- Carries torque from a hollow-shaft gearbox to a chain sprocket beside it. One for each of three conveyors: three a year.
- Datum: the gearbox's middle, along its 31.75 mm bore.
- The hollow shaft ends 74 mm to the left and has an 8 mm cross hole at 63 mm left.
- To the right, the hollow shaft ends at 51 mm. The sprocket's teeth lie at 84 mm, and its hub has an 8 mm cross hole at 71 mm. Its bore is 31.75 mm too.
- A guard's inner face lies 97 mm to the right.
- Torque: 124 N m, with peaks of 247 N m. The sprocket's pitch radius is 57.9 mm.
- The shaft must come out for service in the field.

Both bores are 31.75 mm, so plain bright bar of that size fits without turning its diameter. I face it to 167 mm and chamfer both ends by 0.8 mm, so that it enters the bores easily. It ends 2 mm past the hollow shaft on the left, and stays about 6 mm clear of the guard on the right.

Two 8 mm cross holes, 134 mm apart, take spring pins. They carry the torque and also locate the shaft, so it needs no key, shoulder or circlip, and once the guard is off a punch is enough to free it. For that, the shaft goes in with anti-seize paste in both bores; without it, the bare steel would rust fast there.

At peak torque the chain pulls with 247 / 0.0579 = 4.3 kN, 33 mm outside the gearbox. That bends the shaft by 45 MPa. Torsion is about 50 MPa where a pin hole weakens it. C45 has plenty in hand, also for the stress peaks at the holes' edges. The holes are drilled in a jig to match gearbox and sprocket.

The part in build123d (millimetres):

```python
"""Drive shaft, along z from its left end; the gearbox's middle lies at z = 76."""

from build123d import *

X = Vector(1, 0, 0)
Z = Vector(0, 0, 1)
EDGE = 0.8  # lead-in chamfer of turned pieces
SHAFT, CROSS_PIN = 31.75, 8  # conveyor and belt shafts, and the spring pins that carry their torque
WORM_HALF = 52
QUILL_PIN = 63
HANGER_U = 218
CHAIN_U = 250
DRIVE_PIN_U = 237


def frame(origin, z=Z, x=None):
    return Location(Plane(origin, x_dir=x, z_dir=z))


def pinned_shaft(steps, *pins):
    """Along z, cross-drilled at pins."""
    with BuildPart() as shaft:
        add(turned(steps))
        for z in pins:
            with Locations(frame((0, 0, z), X)):
                Cylinder(CROSS_PIN / 2, 200, mode=Mode.SUBTRACT)
    return shaft.part


def chamfered_shaft(d, length, *pins):
    """Plain bright bar."""
    return pinned_shaft([(d, length)], *pins)


def contour(steps, inside=False):
    """(r, z) along turned steps, with a chamfer on every outer corner."""
    points, z, out = [], 0, -1 if inside else 1
    sizes = [None, *(d for d, _ in steps), None]
    for before, (d, length), after in zip(sizes, steps, sizes[2:]):
        r, edge = d / 2, [EDGE * bool(d) * (other is None or out * (d - other) > 2 * EDGE) for other in (before, after)]
        points += [(r - out * edge[0], z), (r, z + edge[0])] if edge[0] else [(r, z)]
        z += length
        points += [(r, z - edge[1]), (r - out * edge[1], z)] if edge[1] else [(r, z)]
    return points


def revolved(points):
    with BuildPart() as piece:
        with BuildSketch(Plane.XZ):
            Polygon(*points, align=None)
        revolve(axis=Axis.Z)
    return piece.part


def long(steps):
    return sum(length for _, length in steps)


def turned(outside, inside=None, pin_z=None):
    with BuildPart() as piece:
        add(revolved(contour(outside) + contour(inside or [(0, long(outside))], inside=True)[::-1]))
        if pin_z is not None:
            with Locations(frame((0, 0, pin_z), X)):
                Cylinder(CROSS_PIN / 2, 200, mode=Mode.SUBTRACT)
    return piece.part


REAR_SHAFT_U = (-HANGER_U - 8, CHAIN_U + 7)
STUB_SHAFT_U = HANGER_U - 2 * WORM_HALF - 24

result = chamfered_shaft(SHAFT, REAR_SHAFT_U[1] - STUB_SHAFT_U, HANGER_U - WORM_HALF - QUILL_PIN - STUB_SHAFT_U, DRIVE_PIN_U - STUB_SHAFT_U)
```
